- Holds the pole of a counter sign stand upright on its steel plate. Datum: the plate's top face, on the pole axis.
- Plate: flat, with a cone rising 4 mm, 20 mm across at the face and 12 at the top, and a 6.6 mm hole. An M6 screw comes up through it; its tip ends 14.5 mm above the datum. Tightened to 0.6 N·m.
- Thread: a knurled brass M6 insert, 9 mm across and 10 long.
- Pole: aluminium tube, 12 mm outside, 10.6 inside, within 0.03 mm. The buyer pushes it in by hand, once.
- When the stand is lifted by its pole, this joint carries 3.7 N. Sideways it sees 0.5 N·m before the stand tips. With the base held down, people may pull or push the pole with 100 N.
- Room: 40 mm across at the plate, 58 mm high.
- Indoors. 50,000 a year.

ABS, injection moulded over the insert, gives foot and seat in one piece.

The tube's seat starts at 15 mm, just above the screw's tip, and is 32 mm deep. Its bore needs draft, from 12.1 mm at the floor to about 12.7 at the mouth, so it cannot grip. Three parallel V ribs do that instead. Their crests are 0.08 mm tight, and 0.2 mm over the lowest 6 mm, so that scatter in tube and moulding does not let the base drop off. Tight, it may take 250 N to push in; loose, the ribs alone slip at 19 N, far below the 100 N pull. Both are estimates.

So the ribs carry the lifted base, but alone they would miss the pull by 81 N. The socket's wall therefore has a 5.2 mm hole on one side, 16 mm above the seat's floor and midway between two ribs, for a 5 mm spring button that sits in the tube and stands 2 mm out of it. A side core in the mould forms the hole. The buyer lines the button up with it and presses the button in at the socket's mouth; it snaps in when the pole is pushed home. With at least 1.5 mm of it in the wall, 100 N presses on the ABS with 100 / (5 × 1.5) = 13 MPa, about a third of its strength. The tube's designer is asked for the button and for a 5.2 mm hole in one side of the tube, 16 mm above its lower end.

The foot is 33 mm across and 7 high, cored from below to a 2.2 mm skin with six 1.4 mm ribs. It bears on its rim and the ribs' outer ends. A conical hollow leaves 0.45 mm over the plate's cone, so the screw's pull, 0.6 / (0.2 × 0.006) = 500 N, seats the foot before the insert can touch.

CAD program (CadQuery, mm):

```python
"""Base socket."""

import math

import cadquery as cq

DRAFT, CORE_DRAFT = 1, 0.5
EDGE_R = 0.7  # rounded edges of the grey mouldings
LEAD = 0.5  # lead-in at the mouth of a seat
SEAT_RIBS, SEAT_RIB, SEAT_PLAY = 3, 2, 0.1  # a push-fit seat is clear of its tube and grips it on crush ribs
DIMPLE_D, DIMPLE_H = 12, 4  # keeps the screw's head off the counter
INSERT_D = 9
OUTER_D = 12
SOCKET_D, SOCKET_H = 17.4, 47
FOOT_D, FOOT_H = 33, 7
FOOT_WALL, FOOT_RIB, FOOT_RIBS = 2.2, 1.4, 6
TUBE_SEAT, SOCKET_GRIP = 15, 0.08  # the pole is pushed in by hand
SOCKET_BITE, BITE_L = 0.2, 6  # the ribs are tighter at the seat's floor, so that the base hangs safely on a lifted pole
BUTTON_HOLE, BUTTON_AT = 5.2, 16  # for the tube's 5 mm spring button, which holds a pulled pole; measured from the seat's floor
DIMPLE_ROOM = 0.45
BOSS_Z = DIMPLE_H + DIMPLE_ROOM


def ribbed_seat(diameter, depth, steps):
    # the room for a tube's end, from its floor up: a drafted bore with parallel V ribs, whose crests give; a step is a grip and its length
    floor_r = (diameter + SEAT_PLAY) / 2
    mouth_r = floor_r + depth * math.tan(math.radians(CORE_DRAFT))
    seat = cq.Workplane(obj=cq.Solid.makeCone(floor_r, mouth_r, depth))
    for grip, length in steps:
        ribs = (
            cq.Workplane("XY")
            .polarArray((diameter - grip) / 2 + SEAT_RIB, 0, 360, SEAT_RIBS)
            .polygon(4, 2 * SEAT_RIB)
            .extrude(length)
            .faces(">Z")
            .edges()
            .chamfer(LEAD)
        )
        seat = seat.cut(ribs)
    return seat


foot_top_r = FOOT_D / 2 - FOOT_H * math.tan(math.radians(DRAFT))
socket_top_r = SOCKET_D / 2 - (SOCKET_H - FOOT_H) * math.tan(math.radians(CORE_DRAFT))
socket = (
    cq.Workplane("XZ")
    .polyline(
        [
            (0, 0),
            (FOOT_D / 2, 0),
            (foot_top_r, FOOT_H),
            (SOCKET_D / 2, FOOT_H),
            (socket_top_r, SOCKET_H),
            (0, SOCKET_H),
        ]
    )
    .close()
    .revolve(360, (0, 0, 0), (0, 1, 0))
    .edges("%CIRCLE and (not <Z)")
    .fillet(EDGE_R)
)

# ribbed pockets under the foot, and room for the dimple
pockets = cq.Sketch().circle(FOOT_D / 2 - FOOT_WALL).circle(DIMPLE_D / 2, mode="s")
for i in range(FOOT_RIBS // 2):
    pockets = pockets.rect(FOOT_D, FOOT_RIB, angle=i * 360 / FOOT_RIBS, mode="s")
socket = socket.cut(cq.Workplane("XY").placeSketch(pockets).extrude(FOOT_H - FOOT_WALL, taper=DRAFT))
dimple_r = DIMPLE_D / 2 + DIMPLE_ROOM
socket = socket.cut(cq.Workplane(obj=cq.Solid.makeCone(dimple_r + BOSS_Z, dimple_r, BOSS_Z)))

# seat for the tube, room for the insert
depth = SOCKET_H - TUBE_SEAT
seat = ribbed_seat(OUTER_D, depth, [(SOCKET_GRIP, depth), (SOCKET_BITE, BITE_L)])
socket = socket.cut(seat.translate((0, 0, TUBE_SEAT)))
socket = socket.cut(cq.Workplane("XY").circle(INSERT_D / 2).extrude(SOCKET_H))

# hole for the spring button, through one side and midway between two ribs
button_hole = cq.Workplane("YZ").center(0, TUBE_SEAT + BUTTON_AT).circle(BUTTON_HOLE / 2).extrude(-SOCKET_D / 2)
socket = socket.cut(button_hole)

result = socket
```
